The last intermediate gear in a wheel drive for a small radio-controlled vehicle: a large wheel and a small pinion in one piece, free on a fixed 8 mm steel pin.

Take the wheel's underside as zero. It is driven by a 13-tooth nylon pinion of module 1.25, 32.5 mm away, between −0.7 and 7.3, and must have 39 teeth. It drives a 44-tooth nylon gear of module 1.5, 42 mm away, from 7.7 to 19.7, through 12 teeth. That gear's teeth have 0.6 degrees of draft and are thickest at the top. Pressure angle is 20 degrees; the profile shift is +0.3 modules on pinions and −0.3 on wheels. Fixed bosses, 12 mm across, round the pin end at −0.3 and 20.3. The driving pinion's own wheel, 36.4 mm across, turns beneath this one, with its top at −0.7.

The driven gear gives 2.6 N m in steady running and 8 N m at peak, at 220 rpm. Greased once, for life. 4,000 a year.

Both partners are nylon, so I take acetal: unlike plastics wear each other less. Injection moulding gives wheel, pinion and bore in one shot.

The small pinion is the critical end. At the peak its teeth carry 8 / 0.033 = 242 N. With 12 mm engaged and a form factor of about 0.33, the root sees some 41 MPa before any notch is counted; acetal's strength is about 65. Steady running is a third of that. Sharp corners at the roots would about double the stress, to some 80 MPa, and the teeth could crack at the peak. So all roots have a radius of a third of a module. On the pinion that is 0.5 mm, which still clears the partner's tips. The notch then counts for about 1.4, and the peak is 41 × 1.4 = 57 MPa. The wheel's teeth carry 242 × 9 / 24.4 = 89 N on 7 mm; with a form factor of about 0.3 that is 34 MPa, and some 68 at a sharp corner. Their radius is 0.42 mm, as the straight feet of these teeth, 0.47 mm long, are too short for 0.5. It clears the driving pinion's tips and brings them to 34 × 1.4 = 48 MPa. With a shift of 0.3, undercutting starts below 17 × 0.7 = 11.9 teeth, so 12 just keep their full roots.

The wheel is 7 mm wide, which leaves 0.7 mm under the output gear; the pinion is 13 mm and covers its partner. Its draft runs opposite to the partner's, so the teeth still meet along their width. Below a 2.5 mm web the wheel is hollowed between hub and rim, so that it shrinks evenly and stays round. The bore is 8.15 mm at its middle.

CAD program (build123d, mm):

```python
"""Drive third gear."""

import math
from collections import namedtuple
from build123d import *

AXLE_D = 10
PLAY = 0.2
DRAFT, BORE_DRAFT, LEAD_IN = 1, 0.6, 0.4
INSIDE_R = 1.2  # in the corners between walls of 2.5
Motor = namedtuple("Motor", "d length boss_d boss_h shaft_d pinion_bore screw_d screw_pitch")
Gearbox = namedtuple("Gearbox", "stages motor pins shaft_d hub_r end_r ears wells")
MOTOR_550 = Motor(36, 57, 13, 4.5, 3.175, 3.15, 3, 25)  # RS-550 face: boss 13, two M3 at 25
DRIVE = Gearbox([(1.5, 12, 44), (1.25, 13, 39), (1, 13, 35), (0.8, 13, 34)], MOTOR_550, (8, 6, 6), AXLE_D, 29.5, 22.5, (0.1, 0.52, 0.94), ())
GEAR_WS = (12, 7, 6, 5)
PINION_WS = (13, 8, 8, 8)
GEAR_WEB = 2.5
GEAR_RIM = 2.2
GATE_OUT, GATE_LUG_W = 3.3, 2.2  # how far a cluster gear's gate lies from its pin, and the lug that carries it
PRESSURE_ANGLE, SHIFT, THINNING = 20, 0.3, 0.08  # shift and backlash in modules
ROOT_FILLET = 1 / 3  # radius at the roots of the teeth, in modules


def slope(angle):
    return math.tan(math.radians(angle))


def polar(r, angle):
    return r * math.cos(math.radians(angle)), r * math.sin(math.radians(angle))


def inset(points, by):
    """The corners of a polygon whose sides have all moved inward."""
    turn = sum(p[0] * q[1] - q[0] * p[1] for p, q in zip(points, points[1:] + points[:1]))
    corners = [Vector(*p) for p in (points if turn > 0 else points[::-1])]
    moved = []
    for a, b, c in zip(corners[-1:] + corners[:-1], corners, corners[1:] + corners[:1]):
        m, n = (Vector(0, 0, 1).cross(side).normalized() for side in (b - a, c - b))
        moved.append(tuple(b + (m + n) * (by / (1 + m.dot(n))))[:2])
    return moved


def outline(points, by=0, radius=0, plane=Plane.XY):
    """A polygon as a sketch, moved inward and with round corners if wanted."""
    with BuildSketch(plane) as sketch:
        Polygon(*inset(list(points), by), align=None)
        if radius:
            fillet(sketch.vertices(), radius)
    return sketch.sketch


def turned(points, radius=0):
    """A solid turned about z from an outline (r, z)."""
    with BuildPart() as solid:
        revolve(outline(points, radius=radius, plane=Plane.XZ), Axis.Z)
    return solid.part


def bore_side(d, mouth, end):
    """The side of a moulded hole, from its lead-in to where it has diameter d."""
    r = d / 2 + abs(end - mouth) * slope(BORE_DRAFT)
    return [(r + LEAD_IN, mouth), (r, mouth + math.copysign(LEAD_IN, end - mouth)), (d / 2, end)]


def waisted(d, z0, z1):
    """A moulded through hole whose two pins meet in its middle, where it has diameter d."""
    middle = (z0 + z1) / 2
    return turned([(0, z0), *bore_side(d, z0, middle), *bore_side(d, z1, middle)[1::-1], (0, z1)])


def tapered(points, z0, z1, angle=DRAFT, by=0, radius=0):
    """An outline at z0 that narrows by the draft on its way to z1."""
    with BuildPart() as solid:
        extrude(outline(points, by, plane=Plane.XY.offset(z0)), z1 - z0, dir=(0, 0, 1))
        walls = [face for face in solid.faces() if abs(face.normal_at().Z) < 0.1]
        draft(walls, Plane((0, 0, z0), z_dir=(0, 0, z1 - z0)), angle)
        if radius:
            fillet([edge for edge in solid.edges() if abs((edge % 0).Z) > 0.5], radius)
    return solid.part


def round_topped(core, radius=INSIDE_R):
    """A mould's core with its top edges rounded, which leaves a hollow without sharp corners."""
    with BuildPart() as rounded:
        add(core)
        fillet(rounded.faces().sort_by(Axis.Z)[-1].edges(), radius)
    return rounded.part


def rectangle(x0, x1, y0, y1):
    return [(x0, y0), (x1, y0), (x1, y1), (x0, y1)]


def cluster_height(k):
    return GEAR_WS[k] + PINION_WS[k - 1]


def root_r(module, teeth, shift):
    return module * (teeth / 2 - 1.25 + shift)


def gear_outline(module, teeth, shift, turn, thinning):
    """Involute teeth; the first one's middle lies at the angle turn."""
    pressure = math.radians(PRESSURE_ANGLE)
    base, root, tip = module * teeth / 2 * math.cos(pressure), root_r(module, teeth, shift), module * (teeth / 2 + 1 + shift)

    def flank(r, side, beyond=0):
        roll = math.acos(min(base / r, 1))
        half = (math.pi / 2 + 2 * shift * math.tan(pressure) - thinning) / teeth + math.tan(pressure) - pressure - math.tan(roll) + roll
        return polar(r, turn + side * math.degrees(half + beyond))

    # each tooth has straight feet, from the base circle down to the fillets at its roots
    fillet_r = ROOT_FILLET * module
    fillet_angle = math.asin(fillet_r / (root + fillet_r))
    fillet_top = (root + fillet_r) * math.cos(fillet_angle)
    with BuildLine() as tooth:
        for side in (-1, 1):
            ThreePointArc(*[flank(r, side) for r in (base, 0.6 * base + 0.4 * tip, tip)])
            foot = Line(flank(base, side), flank(fillet_top, side))
            TangentArc(foot @ 1, flank(root, side, fillet_angle), tangent=foot % 1)
        ThreePointArc(flank(tip, -1), polar(tip, turn), flank(tip, 1))
        ThreePointArc(flank(root, 1, fillet_angle), polar(root, turn + 180 / teeth), Vector(flank(root, -1, fillet_angle)).rotate(Axis.Z, 360 / teeth))
    return Face(Wire([edge.rotate(Axis.Z, 360 * k / teeth) for k in range(teeth) for edge in tooth.edges()]))


def toothed(module, teeth, shift, turn, z, depth):
    """Teeth from the mould's parting at z. Wide ones have draft, opposite on wheel and pinion, and get their backlash from it."""
    if abs(depth) <= PINION_WS[-1]:
        return Solid.extrude(gear_outline(module, teeth, shift, turn, THINNING), (0, 0, depth)).translate((0, 0, z))
    return Solid.extrude_taper(gear_outline(module, teeth, shift, turn, 0), (0, 0, depth), BORE_DRAFT).translate((0, 0, z))


def wheel_teeth(stage, z, width):
    """A gap of each wheel looks along +x, where it takes a tooth of its pinion."""
    module, _, teeth = stage
    return toothed(module, teeth, -SHIFT, 180 / teeth, z + width, -width)


def pinion_teeth(stage, z, width):
    module, teeth, _ = stage
    return toothed(module, teeth, SHIFT, 180, z, width)


def gate_r(box, k):
    """The gate of cluster gear k lies under its wheel. Its vestige circles between the case's boss and the next wheel, and meets neither."""
    return box.pins[k - 1] / 2 + GATE_OUT


def wheel_recess(box, k, hub_r):
    """The hollow between a wheel's hub and rim, which leaves a lug on the hub for the gate."""
    module, _, teeth = box.stages[k]
    rim_r, top, half = root_r(module, teeth, -SHIFT) - GEAR_RIM, GEAR_WS[k] - GEAR_WEB, GATE_LUG_W / 2
    lean = top * slope(1.5 * DRAFT)
    with BuildPart() as recess:
        add(turned([(hub_r, 0), (rim_r, 0), (rim_r - lean, top), (hub_r + lean, top)]))
        add(tapered(rectangle(0, gate_r(box, k) + half, -half, half), top, 0, radius=half - PLAY), mode=Mode.SUBTRACT)
    return round_topped(recess.part)


box = DRIVE
k = 1

bore = box.pins[k - 1] + 0.15
with BuildPart() as gear:
    add([wheel_teeth(box.stages[k], 0, GEAR_WS[k]), pinion_teeth(box.stages[k - 1], GEAR_WS[k], PINION_WS[k - 1])])
    add(wheel_recess(box, k, bore / 2 + GEAR_RIM), mode=Mode.SUBTRACT)
    add(waisted(bore, 0, cluster_height(k)), mode=Mode.SUBTRACT)

result = gear.part
```
